Design the fixed contact of a rotary switch that carries 100 A, and 5 kA for a short time. One end meets the moving blades and the other takes a cable lug. Six go into each switch, so we need 300,000 a year.

The datum is the shaft's axis in the pole's middle plane, x outward and y up. A pair of blades lies level at on and upright at off. On its way to off, the blade end rises from the contact and passes through notched steel arc plates, the first at 34 degrees above level. The blades reach 26 mm from the axis. They are 14 mm wide, but 11.2 mm within 11.8 mm of the axis. Springs press each blade end on with about 30 N, and pegs stop the pair at 2 mm apart. Allow 0.5 mm of wear a side, and at least 8 mm of gap at off.

The housing's side wall runs from x = 27 to 39 mm and must hold the contact against the lug bolt's torque. An insulated tie rod, 7.4 mm over its sheath, crosses the wall at (33, 8). The lug is M6, 15 mm wide. Nothing may pass x = 65 mm.

One flat piece can be both contact and terminal, so no joint is added to heat. I blank it from 3 mm copper strip and silver plate it for the sliding joint.

The bar is 15 mm wide: 100/45 = 2.2 A/mm². A notch passes under the tie rod's sheath and leaves 10.5 mm, or 3.2 A/mm². With a 6 mm wide heel on the lower edge, the notch keys the bar in the wall against the lug bolt.

At 3 mm thick, the bar holds the blades 1 mm further apart than their pegs do. That is the 0.5 mm of wear a side.

The inner edge slopes from (17, -1) up to a horn at (24, 13.5). The blades therefore leave it last with their tips, away from the faces that carry current at on. Bevels 2.5 mm wide at 22 degrees thin this edge to 1 mm, so a pair standing 2 mm apart climbs on. At off the gap is about 11 mm.

The 6.4 mm lug hole lies at x = 51 mm, 7.5 mm from the outer end.

The part in FreeCAD (millimetres):

```python
"""Fixed contact."""

import math

import FreeCAD as App
import Part
from FreeCAD import Vector

PLAY = 0.15  # a side, at seats
BAR_W, BAR_T, BAR_IN, BAR_OUT = 15, 3, 17, 58.5  # 2.2 A a mm2, 3.2 at the notch; at 0, two breaks of 11 in each pole
BAR_HOLE, BAR_HOLE_AT = 6.4, 51  # for a cable lug on an M6 bolt
BEVEL_W, BEVEL_ANGLE = 2.5, 22  # lead-in on contacts and blades: a pair that stands 1.5 aside still enters
BEVEL_H = BEVEL_W * math.tan(math.radians(BEVEL_ANGLE))
HORN = [(24, 13.5), (BAR_IN, -1)]  # the blades' tips leave this edge last, and it leads the arc up to the first plate
NOTCH_FLOOR, HEEL_W, HEEL_END = 3, 6, -13.5  # notch and heel key the bar in the wall against the lug bolt's torque
BODY_W = 78
ROOM = 27  # half width of a contact chamber
ROD_AT = (33, 8)


def prism(points, way):
    """A closed polygon, extruded."""
    return Part.Face(Part.makePolygon(points + points[:1])).extrude(way)


def contact_bar():
    edge, wall = BAR_W / 2, ROOM - PLAY
    heel_in, heel_out = ROD_AT[0] - HEEL_W / 2, ROD_AT[0] + HEEL_W / 2
    outline = HORN + [
        (BAR_IN, -edge),
        (heel_in, -edge), (heel_in, HEEL_END), (heel_out, HEEL_END), (heel_out, -edge),
        (BAR_OUT, -edge), (BAR_OUT, edge), (BODY_W / 2, edge),
        (BODY_W / 2, NOTCH_FLOOR), (wall, NOTCH_FLOOR), (wall, HORN[0][1]),
    ]
    bar = prism([Vector(x, y, -BAR_T / 2) for x, y in outline], Vector(0, 0, BAR_T))
    corners = [e for e in bar.Edges if e.BoundBox.ZLength > BAR_T / 2]
    bar = bar.makeFillet(BAR_T / 2, corners)
    hole = Part.makeCylinder(BAR_HOLE / 2, BAR_T + 2, Vector(BAR_HOLE_AT, 0, -BAR_T / 2 - 1))
    return bar.cut(hole)


def bevel(corner, out, way):
    """What the lead-in takes off a bar's corner."""
    return prism([corner - out * BEVEL_W, corner - Vector(0, 0, BEVEL_H), corner], way)


tip, nose = [Vector(x, y, 0) for x, y in HORN]
way = (nose - tip).normalize()
out = Vector(way.y, -way.x, 0)
start = nose - way * (2 * BAR_W) + Vector(0, 0, BAR_T / 2)
upper = bevel(start, out, way * (4 * BAR_W))
lower = upper.mirror(Vector(0, 0, 0), Vector(0, 0, 1))
contact = contact_bar().cut(upper).cut(lower)

result = contact
Part.show(result)
```
